At the shoulder end of a robot's upper arm, ten screw heads lie in an open groove that needs a soft, smooth cover which a technician can remove without tools. Taking the coupling face as zero, the arm has a rim of 145.6 mm diameter up to 9 mm, cut through by ten open slots 6.6 mm wide for the screws, then the groove, then a seat of 134.2 mm diameter from 24.5 to 27 mm, beyond which it continues at 136.6 mm; the neighbouring joint meets the face at 148 mm diameter, and the screw heads with their washers reach out to 142 mm diameter and up to 14.6 mm. Nothing turns here, but people touch and bump the arm, dust and splashes must stay out (IP54), and the yearly number is 1,000.

A stretched ring of NBR covers the groove without any fastener. It is compression moulded as a closed ring, waits further along the arm while the coupling is joined, and is then drawn into place.

The whole band is moulded 3 mm smaller in diameter than its place: 142.6 and 131.2 mm inside, 145 and 133.6 mm outside. This stretch of 2% holds both ends on their seats. With a stretch of 0.6 mm, only 0.4%, the band could lie loose, because a moulded ring of this size can come out 0.7 mm too wide; 3 mm leaves 2.3 mm even then. The front edge has a lip that bends against the joint's face, because dust and water can pass a plain edge there into the rim's ten slots. To give the lip room, the edge of the fitted band is set back 0.7 mm from that face; the lip, 0.4 mm thick and 1.2 mm high, leans outward from the inner side of the edge, and the face bends it back by 0.5 mm. Rubber that is stretched 2% round the arm shortens by 1% along it, here 0.3 mm, which would leave the lip only 0.2 mm of bend. The front is therefore moulded 0.3 mm longer, with its edge at 0.4 mm. The rear edge drops into the recessed seat, whose step stops the band from sliding back along the arm.

The front part is a cylinder, 1.2 mm thick, which the rim stretches to 148 mm outside to match the joint. It runs straight to 14.6 mm, the top of the screw heads. At full stretch it clears them and their washers by 1.8 mm, and 0.3 mm is left even if the band shrinks back to its moulded size over the groove. From there the band narrows as a cone, to 136.6 mm when stretched on, the diameter of the arm. So it lies flush with joint and arm. The outer edges are bevelled by 0.3 mm.

The part in OpenSCAD (millimetres):

```openscad
// Large arm band.

$fn = 240;

HEXAGON = [10, 4];  // ISO 4017, M6: across flats, height
WASHER = [6.4, 12, 1.6];  // ISO 7089, M6
BAND_GRIP = 1.5;  // the arms' rubber bands are stretched on, and drawn as moulded: so much smaller in radius than their place

branch_r = 74;
coupling_length = 20;  // of the hexagon screws
arm_flange = 9;

ROOT_BAND_R = 68.3;
BAND_SEAT = 2.5;
BAND_T = 1.2;
BAND_EDGE = 0.4;  // z of the front edge as moulded; the stretch shortens the band by 0.3, which sets the edge 0.7 off the joint
BAND_LIP = [0.4, 1.2, 0.3];  // thickness, height and outward lean of the lip that bends against the joint
CHAMFER = 0.3;

groove_end = coupling_length + HEXAGON[1] + 0.5;
head_seat = arm_flange + WASHER[2];
band_seat = branch_r - BAND_T;

// Point at distance d from p on the way to q.
function toward(p, q, d) = p + d * (q - p) / norm(q - p);

module arm_band_section() {
    r = ROOT_BAND_R - BAND_GRIP;
    z = groove_end;
    heads = head_seat + HEXAGON[1];
    front = band_seat - BAND_GRIP;
    outside = branch_r - BAND_GRIP;
    back = r - BAND_T;
    t = BAND_LIP[0];
    height = BAND_LIP[1];
    lean = BAND_LIP[2];
    tip = BAND_EDGE - height;

    front_corner = [outside, BAND_EDGE];
    shoulder = [outside, heads];
    back_corner = [r, z + BAND_SEAT];
    back_inside = [back, z + BAND_SEAT];

    polygon([
        [front, BAND_EDGE],
        [front + lean, tip],
        [front + lean + t, tip],
        [front + t, BAND_EDGE],
        toward(front_corner, [front + t, BAND_EDGE], CHAMFER),
        toward(front_corner, shoulder, CHAMFER),
        shoulder,
        toward(back_corner, shoulder, CHAMFER),
        toward(back_corner, back_inside, CHAMFER),
        back_inside,
        [back, z],
        [front, heads]
    ]);
}

module arm_band() {
    rotate_extrude() arm_band_section();
}

arm_band();
```
